Background: the fixed core of a gimbal's outer-rotor roll motor. It holds the winding outside and both shaft bearings inside. Datum: mounting face z = 0, can toward +z.

- Bracket: 11.5 mm pilot bore below z = 0; M1.6 screws from behind on radius 7.5 at 30°, 150° and 270°.
- Stator: 12 mm bore, z = 4.2 to 12.2, bonded.
- Bearings, 4 × 10 × 4 mm: front at z = 9.6 to 13.6, fixed; rear at z = -1.3 to 2.7, free to slide under a 6 N spring between them.
- Turning can: 20.2 mm inside from z = 1.4, floor at z = 14.7.
- Connector, 4.2 × 1.8 × 2 mm, centred at y = 8, to be bonded on z = 0.
- Landing loads: 135 N on the front bearing, 105 N on the rear. A push from the front also bears on the front bearing.
- 20,000 a year.

What matters is that two bearings share one line, so both seats must be bored from one end without turning the piece round. I bore from the pilot's end, in the same chucking as the pilot and the flange's face.

The front bearing enters there too. It passes the rear one's sliding seat, 10.01 mm, and is pressed into 9.99 mm up to an 8.8 mm lip. The lip holds it forward. Against a push from the front only the press fit acts, so I add retaining compound.

The tube is 11.95 mm outside, which leaves about 0.97 mm of wall and a thin film of glue under the stator. A step at z = 4.2 sets the stator's height. The tube ends 0.5 mm below the can's floor.

Free-cutting brass holds these bores well and takes M1.6 threads in the 2 mm flange. The flange is 18.6 mm across and runs 0.8 mm inside the can. A notch with relieved corners takes the connector.

CAD program (CadQuery, mm):

```python
"""Roll motor base. The front bearing passes the rear one's sliding seat, and is pressed up to the lip."""

import math
import cadquery as cq

M16 = 1.6
ROLL_BEARING = (4, 10, 4)
FIT = 0.01  # a seat is this much smaller than a pressed ring and larger than a sliding one
ROLL = dict(stator_z=4.2, stator_bore=12, pilot=11.5, tube_top=14.2, shoulder_z=13.6, plug_y=8)
GLUE, LEAD_IN, THIN_LEAD_IN = 0.05, 0.3, 0.2
BASE_D, BASE_T = 18.6, 2
PILOT_LEN, PILOT_PLAY = 1, 0.03
STATOR_LEDGE = 0.4
MOTOR_SCREW_R = 7.5
MOTOR_SCREWS = [(MOTOR_SCREW_R * math.cos(math.radians(a)), MOTOR_SCREW_R * math.sin(math.radians(a))) for a in (30, 150, 270)]
HEADER = (4.2, 1.8, 2)
NOTCH_RELIEF = 1.5
ROLL_BEARINGS_Z = (-1.3, ROLL["shoulder_z"] - ROLL_BEARING[2])
ROLL_LIP = 8.8


def motor_base(motor, *bore):
    """Flange, pilot and the tube that carries the stator; bore: the inside's corners, from the tube's end down."""
    tube, ledge, pilot = (motor["stator_bore"] - GLUE) / 2, motor["stator_bore"] / 2 + STATOR_LEDGE, (motor["pilot"] - PILOT_PLAY) / 2
    side, floor = HEADER[0] / 2 + GLUE, motor["plug_y"] - HEADER[1] / 2
    outline = [
        (pilot, -PILOT_LEN),
        (pilot, 0),
        (BASE_D / 2, 0),
        (BASE_D / 2, BASE_T),
        (ledge, BASE_T),
        (ledge, motor["stator_z"]),
        (tube, motor["stator_z"]),
        (tube, motor["tube_top"]),
        *bore,
    ]
    # the plug's notch, with relieved corners
    notch = (
        cq.Workplane("XY")
        .moveTo(-side, BASE_D)
        .lineTo(-side, floor)
        .threePointArc((-side + NOTCH_RELIEF / 2, floor - NOTCH_RELIEF / 2), (-side + NOTCH_RELIEF, floor))
        .lineTo(side - NOTCH_RELIEF, floor)
        .threePointArc((side - NOTCH_RELIEF / 2, floor - NOTCH_RELIEF / 2), (side, floor))
        .lineTo(side, BASE_D)
        .close()
        .extrude(BASE_T)
    )
    return (
        cq.Workplane("XZ")
        .polyline(outline)
        .close()
        .revolve(360, (0, 0, 0), (0, 1, 0))
        .faces("<Z or >Z")
        .edges()
        .chamfer(THIN_LEAD_IN)
        .copyWorkplane(cq.Workplane("XY", origin=(0, 0, BASE_T)))
        .pushPoints(MOTOR_SCREWS)
        .hole(M16)
        .cut(notch)
    )


lip, tight, sliding, step = ROLL_LIP / 2, (ROLL_BEARING[1] - FIT) / 2, (ROLL_BEARING[1] + FIT) / 2, ROLL_BEARINGS_Z[1]

result = motor_base(
    ROLL,
    (lip, ROLL["tube_top"]),
    (lip, ROLL["shoulder_z"]),
    (tight, ROLL["shoulder_z"]),
    (tight, step),
    (sliding, step - LEAD_IN),
    (sliding, -PILOT_LEN),
)
```
